We need the base frame of a wheeled roasting cabinet, 150 a year. Take its top face as datum.

The cabinet's deck, 1,080 x 480 mm, stands on it and should finish flush all round. The deck rests on inward lips 30 mm wide along both long sides. It is held by 4.2 mm tapping screws from below, 20 mm in from the long edges, at 130 and 390 mm each side of centre.

At each end a castor carrier, 6.35 mm thick and 115 mm wide, runs front to back against the end wall. Its underside is 66 mm down. A slot through it, 260 mm long front to back and centred on the long centre line, is open from 456 to 516 mm from the cabinet's centre, and lets the drip pass. The castors, 972 mm apart lengthwise, swing out beyond the frame from 79 mm down.

The loaded cabinet weighs about 2,700 N. Water drips from the deck 462 mm left of centre, on the long centre line, and must reach the floor. The frame sees wet mopping, but no food or great heat.

The frame carries weight between two castor carriers and has to survive a wet floor. Away from food and heat, mild steel will do, so I use 1.9 mm S235, powder coated after welding.

It is one laser-cut blank folded to an upside-down tray, 1,080 x 480 mm, with welded corners. The walls are 72 mm deep. That covers the edge of the castor carriers and stays 7 mm above the swinging forks.

Each long wall takes half the load over 972 mm between castors: 1,350 N x 972 / 8 = 164,000 N mm. The upright web alone gives 1,642 mm³, so the stress is about 100 MPa against a yield of 235.

The middle of the top does little, so I cut out 940 x 380 mm. That saves about 5 kg and lets the drip through. The rim left along the long sides is 50 mm wide, enough for the deck's lips and the eight 4.5 mm screw holes.

CAD program (FreeCAD, mm):

```python
"""Plinth."""

import FreeCAD as App
import Part
from FreeCAD import Vector

THICK = 1.9
CLEAR_M4 = 4.5
WIDTH = 1080
DEPTH = 480
PLINTH_H = 72
BASE_SCREWS = [(x, y) for x in (-390, -130, 130, 390) for y in (20 - DEPTH / 2, DEPTH / 2 - 20)]


def edges_along(shape, axis):
    """The straight edges of a block that run along axis."""
    return [e for e in shape.Edges if abs(e.tangentAt(e.FirstParameter).dot(axis)) > 0.99]


def rounded_block(length, width, bottom, top, radius):
    """A block centred on the Z axis, its two top edges along X rounded."""
    block = Part.makeBox(length, width, top - bottom, Vector(-length / 2, -width / 2, bottom))
    edges = [e for e in edges_along(block, Vector(1, 0, 0)) if abs(e.CenterOfMass.z - top) < 1e-6]
    return block.makeFillet(radius, edges)


def channel(length, width, height, t):
    """A folded sheet along X, top face on z = 0 and two walls down. The inside radius is t."""
    outer = rounded_block(length, width, -height, 0, 2 * t)
    inner = rounded_block(length, width - 2 * t, -height, -t, t)
    return outer.cut(inner)


def tray(length, width, height, t):
    """Floor on z = 0 and four walls down, welded at the corners."""
    a, b = length / 2, width / 2
    # reliefs: only the walls run on to the corners
    wall_h = height - 2 * t
    long_walls = [Part.makeBox(length, t, wall_h, Vector(-a, y, -height)) for y in (-b, b - t)]
    end_width = width - 2 * t - 0.4
    end_walls = [
        Part.makeBox(t, end_width, wall_h, Vector(x, -end_width / 2, -height)) for x in (-a, a - t)
    ]
    along = channel(length - 4 * t, width, height, t)
    across = channel(width - 4 * t, length, height, t).rotated(Vector(0, 0, 0), Vector(0, 0, 1), 90)
    return along.fuse(across).removeSplitter().multiFuse(long_walls + end_walls).removeSplitter()


opening = Part.makeBox(
    WIDTH - 140, DEPTH - 100, THICK, Vector(-(WIDTH - 140) / 2, -(DEPTH - 100) / 2, -THICK)
)
opening = opening.makeFillet(20, edges_along(opening, Vector(0, 0, 1)))
screw_holes = [Part.makeCylinder(CLEAR_M4 / 2, THICK, Vector(x, y, -THICK)) for x, y in BASE_SCREWS]

result = tray(WIDTH, DEPTH, PLINTH_H, THICK).cut([opening] + screw_holes).removeSplitter()
Part.show(result)
```
